This plate closes the connector box at the foot of a welding robot and carries everything that plugs in. Positions are x, y in mm from its centre, seen from outside.
- Box: opening 218 × 124, outside at least 244 × 150; M4 threads at x −114, 0, 114 and y ±68.
- Two connectors at (−60, ±32): bodies need 66 × 35, flanges take M4 screws on 83 × 32.
- Bulkhead fittings, fixed by nuts: M20 at (8, −42) and (8, 0), M22 at (8, 42).
- Battery hatch centred on (68, 0): opening 68 × 106, M4 screws on 77 × 100.
- Earth screws, M5, at (−103, 0) outside and (−66, 0) inside.
- A hand pushes a connector home with up to 200 N.
- Workshop dust and spatter.
- 1,500 a year.

More than a third of this plate is openings, so it is laser-cut from S235, then drilled and tapped in a jig. The thickness follows from the threads. Connectors, hatch and earth leads all screw into the plate itself, and 5 mm gives an M4 seven turns and an M5 six, without nuts behind them.

The outline is 242 × 148 mm, at least 1 mm inside the box all round, with 8 mm corners. Six clearance holes take the box's screws.

The strip between the connectors and the round fittings is the one to check. Beside the M22 fitting, less a connector's screw hole, about 21 mm of it is left. With 200 N at the centre of a 124 mm span it sees 200 × 124 / 4 = 6,200 N mm, or about 70 MPa, even if it carries the push alone.

The round holes are 0.5 mm over their threads. The plate is painted, with a bare pad for each earth lead. With the outer pad alone, the inner lead's lug would sit on paint, and its earth would hang on the screw's thread alone. So before painting, a 12 mm circle round (−66, 0) is masked on the inside too, 1 mm clear all round the lug's 10 mm ring.

CAD program (FreeCAD, mm):

```python
"""Connector plate."""

import FreeCAD as App
import Part
from FreeCAD import Vector


def grid(width, height, u=0, v=0):
    return [(u + a * width / 2, v + b * height / 2) for a, b in ((1, 1), (-1, 1), (-1, -1), (1, -1))]


CLEARANCE = {4: 4.5}
BOX_WIDTH = 244
BOX_HEIGHT = 150
PLATE_THICK = 5
PLATE_BOLTS = [(u, v) for u in (-114, 0, 114) for v in (-68, 68)], 4
HAN_SPOTS, HAN_CUTOUT = [(-60, 32), (-60, -32)], (66, 35)  # size 10B bulkhead housings, 57 wide over the levers
HAN_BOLTS = grid(83, 32), 4
USER_SOCKET_SPOT, USER_SOCKET_D = (8, -42), 20
INLETS = {"gas": ((8, 0), 20), "air": ((8, 42), 22)}  # place and thread of the bulkhead unions
EARTH_BOLT = [(-103, 0)], 5  # for the site's earth lead, on a pad left bare
BOND_BOLT = [(-66, 0)], 5  # inside, for the power cable's earth core, on a 12 mm circle left bare
BATTERY_SPOT, BATTERY_WINDOW = (68, 0), (68, 106)
BATTERY_PLATE_BOLTS = grid(77, 100), 4


def panel(width, height, r, u=0, v=0):
    """A block as thick as the plate, centred on u, v, with rounded corners."""
    block = Part.makeBox(width, height, PLATE_THICK, Vector(u - width / 2, v - height / 2, 0))
    corners = [e for e in block.Edges if e.BoundBox.ZLength > PLATE_THICK / 2]
    return block.makeFillet(r, corners)


def drill(d, u, v):
    return Part.makeCylinder(d / 2, PLATE_THICK + 2, Vector(u, v, -1))


def repeated(bolts, spots):
    places, m = bolts
    return [(u + a, v + b) for u, v in spots for a, b in places], m


windows = [panel(*HAN_CUTOUT, 2, *spot) for spot in HAN_SPOTS] + [panel(*BATTERY_WINDOW, 3, *BATTERY_SPOT)]
windows += [drill(d + 0.5, *spot) for spot, d in [(USER_SOCKET_SPOT, USER_SOCKET_D), *INLETS.values()]]

spots, m = PLATE_BOLTS
holes = [drill(CLEARANCE[m], *spot) for spot in spots]

# The threads go right through the plate
for spots, m in (repeated(HAN_BOLTS, HAN_SPOTS), repeated(BATTERY_PLATE_BOLTS, [BATTERY_SPOT]), EARTH_BOLT, BOND_BOLT):
    holes += [drill(m, *spot) for spot in spots]

plate = panel(BOX_WIDTH - 2, BOX_HEIGHT - 2, 8)
result = plate.cut(windows + holes)
Part.show(result)
```
